The user sets the sharpener with one control, turned and pressed with wet fingers. I need the knob for it, 20 a year.

Let z = 0 be the panel's face, on the shaft's axis. The encoder's shaft is 6 mm thick and ends at z 9.1. It has a flat, 4.5 mm across, over its last 10 mm, which looks to the rear. Pressing moves it down by less than 1 mm, and the knob must not reach the panel before the switch clicks.

The display's window begins 13.5 mm to the left of the axis and has to stay uncovered. Above, there is no limit.

The knob must come off without opening the box, since the panel can only be lifted once it is gone.

Grip and the window set the diameter: 22 mm at the foot leaves 2.5 mm to the window's edge. Height is 13 mm, and the top tapers to 20 mm. Fourteen shallow flutes, 0.4 mm deep, give wet fingers a hold.

The shaft's bore is 6.2 mm wide and 8.1 mm deep. The shaft ends 9.1 mm up, so its end meets the bore's floor with the knob 1 mm above the panel. That is the room for the press, and the finger's force goes straight down the shaft rather than through a screw.

A set screw from the rear bears on the shaft's flat. It runs in a brass insert, as a thread cut in plastic would wear each time the panel is lifted.

It is printed in PETG on its top, with the bore facing up and 0.15 mm layers for clean flutes.

The part in CadQuery (millimetres):

```python
"""Dial. Its foot is z = 0 here, 1 mm above the panel's face."""

import cadquery as cq

EDGE = 1  # broken edge round the top
PLAY = 0.2  # on diameter, round the shaft


def flutes(d, span, count, width, depth):
    """Round finger grooves along a knob."""
    radius = (width ** 2 / 4 + depth ** 2) / (2 * depth)
    plan = cq.Sketch().parray(d / 2 - depth + radius, 0, 360, count).circle(radius).reset().clean()
    return cq.Workplane("XY").workplane(offset=span[0]).placeSketch(plan).extrude(span[1] - span[0])


ENCODER_H = 6.5  # from the board to the seat behind the panel
ENCODER_SHAFT = 6  # shaft's diameter
ENCODER_SHAFT_L = 20  # shaft's end above the seat
DIAL = (22, 20, 13, 1)
DIAL_SCREW = (10, 4)  # its insert at the rear: radius, height
BOARD_TOP = -17.4

foot, top, high, gap = DIAL
shaft_top = BOARD_TOP + ENCODER_H + ENCODER_SHAFT_L - gap
bore = (ENCODER_SHAFT + PLAY) / 2
lead = 0.3

# half section, with the shaft's bore and its lead-in
dial = (
    cq.Workplane("XZ")
    .polyline([
        (bore + lead, 0),
        (foot / 2, 0),
        (foot / 2, high - 3),
        (top / 2, high - EDGE),
        (top / 2 - EDGE, high),
        (0, high),
        (0, shaft_top),
        (bore, shaft_top),
        (bore, lead),
    ])
    .close()
    .revolve(360, (0, 0), (0, 1))
)
dial = dial.cut(flutes(foot, (1.5, high), 14, 3.6, 0.4))

# the hole of a heat-set insert, from the rear into the bore
insert_hole = cq.Workplane("XZ", origin=(0, 0, DIAL_SCREW[1])).circle((3 + 1) / 2).extrude(-foot / 2)
dial = dial.cut(insert_hole)

result = dial
```
